The front part of a round cleaning robot's top is what the customer looks at. This is its visible skin. Datum: the robot's centre, nose toward −y, heights from the ground.

- It lies on a flat deck at z = 82.8 and ends flush with its neighbours at z = 85.
- The bumper's rim surrounds it at a radius of 164, and moves 4 mm back in a knock.
- A ring 88 across stands at (0, −59). The stub of its trimmed gate needs 0.7 mm of room beside the ring, from the deck up to z = 84.
- The rear lid's straight edge lies at y = −58.7.
- Two push buttons together fill radii 124 to 141, up to 19° each side of the nose.
- The deck has 3 mm holes at (±70, −128), the one at x = 70 drawn out sideways by 0.4 each way, and 3.8 mm holes at (±112, −74).
- It is wiped with damp cloths and never removed.
- Quantity: 50,000 a year.

Appearance and the moving bumper rule this part. It is a 2.2 mm plate of ABS from a polished two-plate mould.

The outer radius is 159 mm. When the bumper comes back by 4 mm, its rim stands at 160 mm in front, so about 1 mm is left. A radius 2 mm larger would jam the bumper. The upper outer edge is bevelled.

One slot takes both buttons, with 0.3 mm of room at the inner and outer arcs. The cut-out round the ring has 0.15 mm a side above z = 84 and at least 0.7 mm below, where the gate's stub is, and the joint to the rear lid is 0.6 mm wide.

Four pegs of 2.9 mm reach 2.5 mm down into the deck. The two front ones locate the cover, one in a round hole and one in the drawn-out hole, so a little shrinkage does no harm. The rear pegs have room all round. The cover is glued down, so no screw shows.

Solid pegs of 2.9 mm would be 0.7 mm thicker than the 2.2 mm plate and leave sink marks in the polished face. So each peg has a 1.2 mm hole up its middle from the tip, 2.5 mm deep, which leaves a wall of 0.85 mm.

CAD program (FreeCAD, mm):

```python
"""Front cover."""

import math
import FreeCAD as App
import Part
from FreeCAD import Vector

DRAFT = 0.6
SHUT_OFF = 3.5  # the lean of an opening's sides along which a mould's halves shut on each other
GAP = 0.3  # between mouldings that nest
GLUE = 0.1  # room for an adhesive
VESTIGE = 0.7  # room over a trimmed gate
RADIUS = 175
TOP_Z = 85
DECK_Z, LID_R = (80.3, 82.8), 159
TURRET_Y = -59
TURRET_RING_D = 88
BUTTON_R, BUTTON_ANGLE = (124, 141), 9.6
COVER_PEGS, PEG_HOLE = [(70, -128), (112, -74)], 3  # under the front cover
PEG_CORE = 1.2  # keeps sink marks out of the polished face


def sind(angle):
    return math.sin(math.radians(angle))


def cosd(angle):
    return math.cos(math.radians(angle))


def tand(angle):
    return math.tan(math.radians(angle))


def polar(r, angle, z):
    return Vector(r * cosd(angle), r * sind(angle), z)


def both(points):
    """The points and their mirror images across x = 0."""
    return [(s * x, y) for s in (-1, 1) for x, y in points]


def sector(r, angles, z):
    """Part of a ring; angles count from the robot's nose."""
    (r0, r1), (a0, a1) = r, (a - 90 for a in angles)
    middle = (a0 + a1) / 2
    return Part.Face(Part.Wire([
        Part.Arc(polar(r1, a0, z), polar(r1, middle, z), polar(r1, a1, z)).toShape(),
        Part.LineSegment(polar(r1, a1, z), polar(r0, a1, z)).toShape(),
        Part.Arc(polar(r0, a1, z), polar(r0, middle, z), polar(r0, a0, z)).toShape(),
        Part.LineSegment(polar(r0, a0, z), polar(r1, a0, z)).toShape(),
    ]))


def button_slot():
    face = sector((BUTTON_R[0] - GAP, BUTTON_R[1] + GAP), (-2 * BUTTON_ANGLE, 2 * BUTTON_ANGLE), DECK_Z[1])
    slot = face.extrude(Vector(0, 0, TOP_Z - DECK_Z[1]))
    corners = [e for e in slot.Edges if e.BoundBox.ZLength > 1]
    return slot.makeFillet(1.5, corners)


def ring_relief():
    """Room under the edges of cover and lid for the turret ring's gate."""
    r = TURRET_RING_D / 2 + VESTIGE
    start, end = DECK_Z[1] + 1.2, DECK_Z[1] - 1
    height = start - end
    return Part.makeCone(r + height * tand(SHUT_OFF), r, height, Vector(0, TURRET_Y, end))


def top_disc():
    rim = Part.makeCylinder(LID_R, TOP_Z - 0.8 - DECK_Z[1], Vector(0, 0, DECK_Z[1]))
    bevel = Part.makeCone(LID_R, LID_R - 1.2, 0.8, Vector(0, 0, TOP_Z - 0.8))
    return rim.fuse(bevel).removeSplitter().cut(ring_relief())


thickness = TOP_Z - DECK_Z[1]
peg_length = DECK_Z[1] - DECK_Z[0]

cover = top_disc()
cover = cover.cut(Part.makeBox(2 * RADIUS, RADIUS - TURRET_Y + GAP, thickness, Vector(-RADIUS, TURRET_Y - GAP, DECK_Z[1])))
cover = cover.cut(Part.makeCylinder((TURRET_RING_D + GAP) / 2, thickness, Vector(0, TURRET_Y, DECK_Z[1])))
cover = cover.cut(button_slot())

pegs = []
for x, y in both(COVER_PEGS):
    foot = Vector(x, y, DECK_Z[0])
    peg = Part.makeCylinder((PEG_HOLE - GLUE) / 2, peg_length, foot)
    core = Part.makeCone(PEG_CORE / 2, PEG_CORE / 2 - peg_length * tand(DRAFT), peg_length, foot)
    pegs.append(peg.cut(core))
cover = cover.multiFuse(pegs).removeSplitter()

result = cover
Part.show(result)
```
